A welding robot stands on a post between a steel floor plate and a round top plate, 520 mm apart. Four M10 screws on a 60 mm circle, at 45° to the post's sides, come down through the top plate and reach 15.5 mm into the post. At the foot, a cast gusset on each of four sides holds it by one M8 screw, 31 mm above the floor plate, into a slot nut made for 10 mm slots. The robot's weight and movement bend the post with 100 N m for long periods and up to 200 N m when a brake slips. Its base joint also twists the post about its length, with up to 150 N m when it starts or stops and 200 N m when its brake slips. The arm reaches 850 mm. It stands indoors among weld spatter, and 1,500 are built a year.

The gussets' slot nuts point to slotted aluminium profile, which gives me the foot's fixings without machining. A 60 × 60 mm section in 6063-T6, with a 10 mm slot in each face behind 6 mm lips, is sawn to 520 mm.

The section also has four round ports of 8.5 mm on the 60 mm circle. That is the core size for M10, so the top end only needs tapping, 20 mm deep for the 15.5 that the screws use. The slots stay free for hose or cable clamps.

Strength is no concern: bent across its corners, the post sees 200,000 / 17,600 = 11 MPa. Twisted by 200 N m, its core sees about 20 MPa of shear, which is low too. Stiffness is the weaker side. Under 100 N m the top leans by 100,000 × 520 / (69,000 × 720,000) = 1 mrad, which a long arm turns into about a millimetre of sag. It is the same each time for the same load, so I accept it.

Twist is much softer, because the slots leave the section open: its torsion constant is only about 170,000 mm⁴. The base joint's 150 N m turns the top by 150,000 × 520 / (26,000 × 170,000) = 18 mrad, which is 15 mm at the arm's full reach. The robot's weight doesn't twist the post, so this comes only with starts and stops. The robot's program must keep the base joint to about 10 N m while it welds, for 1 mm at the torch, and let the post settle after a fast move before the arc is struck.

CAD program (CadQuery, mm):

```python
"""Column."""

from math import cos, radians, sin
import cadquery as cq


def polar(r, angle):
    return r * cos(radians(angle)), r * sin(radians(angle))


def bolt_circle(pcd, count, start=0):
    return [polar(pcd / 2, start + k * 360 / count) for k in range(count)]


PITCH = {2: 0.4, 3: 0.5, 4: 0.7, 6: 1, 8: 1.25, 10: 1.5}
COLUMN = 60
COLUMN_LEN = 520
COLUMN_SLOT = 10
COLUMN_LIP = 6
COLUMN_SCREWS = bolt_circle(60, 4, 45)
COLUMN_THREAD = 20


def column_profile(length):
    """Extruded profile 60 x 60, with a slot 10 in each face and four screw ports."""
    lip = COLUMN / 2 - COLUMN_LIP
    profile = (
        cq.Workplane("XY")
        .rect(COLUMN, COLUMN)
        .extrude(length)
        .edges("|Z")
        .fillet(3)
    )
    slot = (
        cq.Workplane("XY")
        .polyline([
            (COLUMN / 2 + 1, -COLUMN_SLOT / 2),
            (COLUMN / 2 + 1, COLUMN_SLOT / 2),
            (lip, COLUMN_SLOT / 2),
            (lip, 10),
            (lip - 6, 10),
            (lip - 11, 5),
            (lip - 11, -5),
            (lip - 6, -10),
            (lip, -10),
            (lip, -COLUMN_SLOT / 2),
        ])
        .close()
        .extrude(length)
    )
    for k in range(4):
        profile = profile.cut(slot.rotate((0, 0, 0), (0, 0, 1), k * 90))
    bores = (
        cq.Workplane("XY")
        .circle(7)
        .extrude(length)
        .pushPoints(COLUMN_SCREWS)
        .circle((10 - PITCH[10]) / 2)
        .extrude(length)
    )
    return profile.cut(bores)


column = (
    column_profile(COLUMN_LEN)
    .faces(">Z")
    .workplane(origin=(0, 0, COLUMN_LEN))
    .pushPoints(COLUMN_SCREWS)
    .hole(10, COLUMN_THREAD)
)

result = column
```
